On top of a fogging robot, a hollow hub spreads fog into four arms. This part joins the hub to the pipe that feeds it, and closes the hub's open bottom.

- Pipe: PVC, 68 mm outside, 60 mm bore, chamfered end. It comes from below and ends 20 mm above this part's underside, which is the datum.
- Hub: ABS, 96 mm outside with a 3 mm wall. Its lower edge sits 5 mm up.
- The arms' openings in the hub begin 23.7 mm up. Condensate runs back from the arms, and must go down the pipe, not out again.
- Both joints are permanent and fog-tight.
- A sideways knock of 90 N may strike the hub, 31 mm up.
- Oxidising disinfectant; 1,000 robots a year, one in each.

One round ABS moulding does both jobs, because ABS can be cemented to the hub and to the PVC pipe. The core forms the socket, so the tool needs no slides.

The pipe enters a bore 20 mm deep, drafted from 68.5 mm at its mouth to 68.1 mm, and stops against an inward lip. The lip's opening is 60 mm, the same as the pipe's bore, so the fog meets no step. The joint has about 4,300 mm² of bonded area. A 90 N knock 21 mm above its middle is only 1.9 N m.

Outside, the underside slopes up to the hub's 96 mm. A thin ring stands 6 mm up inside the hub's wall with 0.15 mm of play; it centres the hub and gives the cement a lap.

The pipe socket's top is at 22.5 mm, 1.2 mm lower than the arms' openings. Condensate therefore spills into the pipe first. The price is a moat round the socket that keeps some 35 mL, which must be tipped out when the head is taken down.

The part in CadQuery (millimetres):

```python
"""Head socket. Closes the hub from below, and is cemented on the mast, the pipe that feeds it."""

import cadquery as cq

WALL = 3  # of the hub, and of this part's floor
INSIDE_R = WALL / 2  # of the corners at the bottom of the moat
MAST_D, MAST_WALL, SOCKET_D, SOCKET_H = 68, 4, 68.2, 20
PIPE_CHAMFER = 0.8  # on the pipe's end; the socket's inner corner has this as its radius, and the chamfer clears it
HUB_D = 96
HUB_CONE = 5


def turned(profile):
    """A solid of revolution about z from (radius, z) points, where a third number rounds that corner."""
    points = [p[:2] for p in profile]
    sketch = cq.Sketch().polygon(points + points[:1])
    for r, z, corner in (p for p in profile if len(p) == 3):
        sketch.reset().vertices(cq.selectors.NearestToPointSelector((r, z, 0))).fillet(corner)
    return cq.Workplane("XZ").placeSketch(sketch.reset()).revolve(360, (0, 0, 0), (0, 1, 0))


r, bore, way = HUB_D / 2, SOCKET_D / 2, MAST_D / 2 - MAST_WALL
spigot = r - WALL - 0.15

result = turned([(bore + 0.7, 0), (r - 5, 0), (r, HUB_CONE - 0.8), (r, HUB_CONE), (spigot, HUB_CONE), (spigot - 0.1, HUB_CONE + 5.5), (spigot - 0.5, HUB_CONE + 6),
               (spigot - 1.8, HUB_CONE + 6), (spigot - 2, HUB_CONE - 1, INSIDE_R), (spigot - 3.3, WALL, INSIDE_R), (bore + 2.8, WALL, INSIDE_R), (bore + 2.4, SOCKET_H + 2.5),
               (way, SOCKET_H + 2.5), (way, SOCKET_H), (bore - 0.05, SOCKET_H, PIPE_CHAMFER), (bore + 0.15, 0.6)])
```
